An android smiles because cords lift her soft silicone face from behind, at both corners of the mouth and at the upper lip. Each cord needs something to hold on to in the skin.

Take the point where the cord is fastened as datum. The cord is 0.7 mm thick and comes from straight above, and its end is knotted. The skin has a pad there, 6.5 mm wide and 14 mm high, centred on the datum. The pad's rear face is 1.8 mm in front of the cord, and the face's outer surface is at least 6 mm in front of it.

The cord lifts the pad by 10 mm, many times a day, against about 10 N from the stretched skin. The piece must not show or be felt as a lump from outside, and must not tear out. The silicone, Shore A 10, is poured round it. We need 120 a year.

Plastics don't bond reliably to silicone, so the anchor has to be locked in by shape. A plate 12 mm high, 4.5 mm wide and 1 mm thick lies inside the pad, with 1 mm of silicone all round its edge. Two holes of 2.2 mm let the silicone flow through and join up on both sides.

From the plate a tongue 4 mm wide and 2 mm thick comes out at the rear. Its upright 1.2 mm eye passes the 0.7 mm cord and stops the knot underneath. The cord pulls 3 mm behind the plate, so 10 N bends the tongue with 30 N mm. On a section modulus of 2.67 mm³ that is 11 MPa, which nylon bears day after day.

The front of the plate is 4 mm ahead of the cord, which leaves at least 2 mm of silicone over it. I sinter it in PA12: it is tiny, needs no tool, and its slightly rough surface suits the silicone. It stays unpainted.

The model, in FreeCAD:

```python
"""Mouth anchor. A plate that the silicone flows through, with an eye for the cord and its knot."""

import FreeCAD as App
import Part
from FreeCAD import Vector

EYELET = 1.2
PAD_W = 6.5
PAD_H = 14


def rod(start, end, d):
    way = Vector(*end) - Vector(*start)
    return Part.makeCylinder(d / 2, way.Length, Vector(*start), way)


def peg(d, z0, z1, x=0, y=0):
    return rod((x, y, z0), (x, y, z1), d)


def block(xs, ys, zs):
    return Part.makeBox(*(abs(b - a) for a, b in (xs, ys, zs)), Vector(min(xs), min(ys), min(zs)))


r = (PAD_W - 2) / 2
top = (PAD_H - 2) / 2
h = top - r
outline = Part.Wire([
    Part.LineSegment(Vector(r, -3, -h), Vector(r, -3, h)).toShape(),
    Part.Arc(Vector(r, -3, h), Vector(0, -3, top), Vector(-r, -3, h)).toShape(),
    Part.LineSegment(Vector(-r, -3, h), Vector(-r, -3, -h)).toShape(),
    Part.Arc(Vector(-r, -3, -h), Vector(0, -3, -top), Vector(r, -3, -h)).toShape(),
])
anchor = Part.Face(outline).extrude(Vector(0, -1, 0))
for z in (-3.5, 3.5):
    anchor = anchor.cut(rod((0, -3, z), (0, -4, z), 2.2))
anchor = anchor.fuse(block((-2, 2), (-3, 2), (-1, 1))).removeSplitter()
anchor = anchor.cut(peg(EYELET, -1, 1))

result = anchor
Part.show(result)
```
